Design the wall between a drive's dusty rear air duct and its electronics. Datum: centre x 0, back y 0 (front −y), feet z 0. Front face y −130.

- Chassis sides: inner faces x ±213, earthing M6 studs at y −141, z 291, 374, 609, 788; 4.9 mm rivet holes at y −166, z 488 and y −168, z 910. Above z 870 angles line them to y −140 and x ±210. Foam blocks in their front corners fill y −209 to −227 up to z 924.
- Heat sink with modules, 23 kg: base 378 x 340 about z 748, fins 358 x 300 pass through; M6 at x ±55, ±165, z 587, 909.
- Twelve live 76.9 mm cans, 19 kg with their cradle, plates and copper bus: x ±41, ±123, z 347, 431, 515, with 6 mm of air. Their cradle, 370 x 248 about z 431, passes too; M6 at x 0, ±165, z 296, 566.
- From z 926 to the choke at z 950 the duct widens to y −228. The bay's top plate joins at y −230, M4 at x 0, ±114, z 939.
- Fan guides: x ±180, z 275. Inlet box below: top z 264, which ends at y −130.5, ahead of the wall.

Screws enter from the front only. 2,000 yearly.

The deck must seal, carry 42 kg and make the duct wider under the choke. One 2 mm galvanised sheet, laser-cut and bent, does it without a joint in the wall, and silicone sealant closes its four corners.

The wall rises from z 260 to 926, steps forward by 100 mm as a roof over the electronics, and ends in an upstand for the top plate. Side flanges 52 mm deep take the earthing studs. They stop at z 868, 2 mm below the corner angles. The roof has its own side tabs, which begin at y −146, 6 mm ahead of those angles.

The bare sheet would leak there. Between flanges and tabs it ends at x ±208.5, which leaves a slit at each side from z 868 up the wall and along the roof to y −146: 1.5 mm wide beside the angles and 4.5 mm ahead of them. At the lower corners the flanges begin only at z 266, 6 mm above the wall's edge, which leaves a hole 4.5 mm wide and 6 mm high at each side. Dusty air would get through to the electronics, so both slits and both holes are filled with silicone sealant from the front once the deck is riveted in. It is a neutral-curing kind, because the acetic acid that others give off corrodes zinc and copper. In the holes it is wiped flush with the wall's back from below, before the fan's plate slides up there.

The sink's window is 360 x 304 mm. The base overlaps it by 9 mm at the sides and 18 mm above and below, which leaves a seat for a seal. The cradle's window is 372 x 252 mm, with shallow bulges of 88.9 mm diameter that keep 6 mm of air round the outer rows of cans.

Fourteen 8.7 mm holes take M6 press nuts, because nobody can hold a nut in the closed duct.

The model, in build123d:

```python
"""Deck."""

import math
from build123d import *

def both(*points):
    """Each point and its mirror image in the first coordinate."""
    return [(side * u, v) for u, v in points for side in (-1, 1)]


def grid(us, vs):
    return [(u, v) for v in vs for u in us]


def row(count, pitch, middle=0):
    return [middle + (k - (count - 1) / 2) * pitch for k in range(count)]


SHEET = 2
CLEAR = {3: 3.4, 4: 4.5, 5: 5.5, 6: 6.6, 8: 9, 10: 11, 12: 13.5}
RIVET_HOLE = 4.9
CLINCH = {3: (4.2, 0.9, 6.3, 1.5), 4: (5.4, 0.9, 7.9, 2), 5: (6.4, 0.9, 8.7, 2), 6: (8.7, 0.9, 11, 4), 8: (10.5, 1.4, 12.7, 5.5), 10: (14, 2.2, 17.5, 7), 12: (17, 3.05, 20.5, 8.5)}  # shank and its length, body and its height
CLINCH_HOLE = {d: sizes[0] for d, sizes in CLINCH.items()}
HALF = 215
TOP = 950
INSIDE = HALF - SHEET
GROOVE_REAR = -232
BAY_REAR = GROOVE_REAR + SHEET
RAIL_H = 80
DECK_RIVETS = [(-166, 488), (-168, 910)]
DECK_STUDS = grid([-141], (291, 374, 609, 788))  # their heads lie flush in the sides
DECK_Y, DECK_BOTTOM, ROOF_Z = -130, 260, 926  # the wall between duct and electronics
DECK_FLANGE_Y, ROOF_TAB_Y, ROOF_TAB_Z = -180, (-146, -210), 896
BOX_TOP = 264  # the fan's inlet box, whose front carries the terminals
TOP_REAR_SCREWS = grid(row(3, 114), [939])
FAN_GUIDES = both((180, DECK_BOTTOM + 15))
SINK_Z = 748
FIN_L = 300
SINK_WINDOW = (360, FIN_L + 4)
SINK_SCREWS = grid(row(4, 110), row(2, 322, SINK_Z))
CAN_D = 76.9
CAN_AIR = 6
BANK_Z = 431
CAN_X, CAN_Z = row(4, 82), row(3, 84, BANK_Z)
CANS = grid(CAN_X, CAN_Z)
CRADLE_W = 370
CRADLE_L = 248
BANK_SCREWS = grid(row(3, 165), row(2, 270, BANK_Z))


def plane(axis, at):
    """The plane square to an axis. Sketches on it read (y, z), (x, z) or (x, y)."""
    return {"X": Plane.YZ.offset(at), "Y": Plane.XZ.offset(-at), "Z": Plane.XY.offset(at)}[axis]


def pad(axis, start, end, sketch, mode=Mode.ADD, taper=0):
    """Extrudes a sketch from one coordinate to another."""
    way = Vector(*(axis == name for name in "XYZ")) * math.copysign(1, end - start)
    extrude(plane(axis, start) * sketch, amount=abs(end - start), dir=way, taper=taper, mode=mode)


def cut(axis, start, end, sketch, taper=0):
    pad(axis, start, end, sketch, Mode.SUBTRACT, taper)


def drill(axis, start, end, d, points):
    cut(axis, start, end, discs(d, points))


def discs(d, points=((0, 0),)):
    with BuildSketch() as sketch:
        with Locations(*points):
            Circle(d / 2)
    return sketch.sketch


def rects(w, h, points=((0, 0),), r=0):
    with BuildSketch() as sketch:
        with Locations(*points):
            RectangleRounded(w, h, r) if r else Rectangle(w, h)
    return sketch.sketch


def band(points, left, right, radius):
    """A band of even width beside a path, bent at each corner with that inner radius."""
    path = [Vector(*point) for point in points]
    ways = [(b - a).normalized() for a, b in zip(path, path[1:])]
    across = [Vector(-way.Y, way.X) for way in ways]
    with BuildSketch() as sketch:
        with BuildLine():
            for side in (left, -right):
                last = path[0] + across[0] * side
                for k, corner in enumerate(path[1:-1]):
                    angle = math.atan2(ways[k].cross(ways[k + 1]).Z, ways[k].dot(ways[k + 1]))
                    setback = (radius + (left if angle > 0 else right)) * math.tan(abs(angle) / 2)
                    start = corner - ways[k] * setback + across[k] * side
                    Line(last, start)
                    last = corner + ways[k + 1] * setback + across[k + 1] * side
                    TangentArc(start, last, tangent=ways[k])
                Line(last, path[-1] + across[-1] * side)
            for end in (0, -1):
                Line(path[end] + across[end] * left, path[end] - across[end] * right)
        make_face()
    return sketch.sketch


def fold(t, *points):
    """The section of a bent sheet, which lies to the left of the path."""
    return band(points, t, 0, t)


rear, web = DECK_Y + SHEET, INSIDE - 2 * SHEET - 0.5  # silicone sealant, not drawn, fills the four corners beside the web
with BuildPart() as part:
    pad("X", -web, web, fold(SHEET, (rear, DECK_BOTTOM), (rear, ROOF_Z), (BAY_REAR + SHEET, ROOF_Z), (BAY_REAR + SHEET, TOP - 0.5)))
    pad("Z", BOX_TOP + 2, TOP - RAIL_H - 2, fold(SHEET, (INSIDE, DECK_FLANGE_Y), (INSIDE, rear), (-INSIDE, rear), (-INSIDE, DECK_FLANGE_Y)))
    pad("Y", *ROOF_TAB_Y, fold(SHEET, (INSIDE, ROOF_TAB_Z), (INSIDE, ROOF_Z), (-INSIDE, ROOF_Z), (-INSIDE, ROOF_TAB_Z)))
    cut("Y", rear, DECK_Y, rects(*SINK_WINDOW, [(0, SINK_Z)]))
    cut("Y", rear, DECK_Y, rects(CRADLE_W + 2, CRADLE_L + 4, [(0, BANK_Z)]))
    drill("Y", rear, DECK_Y, CAN_D + 2 * CAN_AIR, CANS)
    drill("Y", rear, DECK_Y, CLINCH_HOLE[6], SINK_SCREWS + BANK_SCREWS)
    drill("Y", rear, DECK_Y, RIVET_HOLE, FAN_GUIDES)
    drill("X", -INSIDE, INSIDE, RIVET_HOLE, DECK_RIVETS)
    drill("X", -INSIDE, INSIDE, CLEAR[6], DECK_STUDS)
    drill("Y", BAY_REAR, BAY_REAR + SHEET, CLINCH_HOLE[4], TOP_REAR_SCREWS)

result = part.part
```
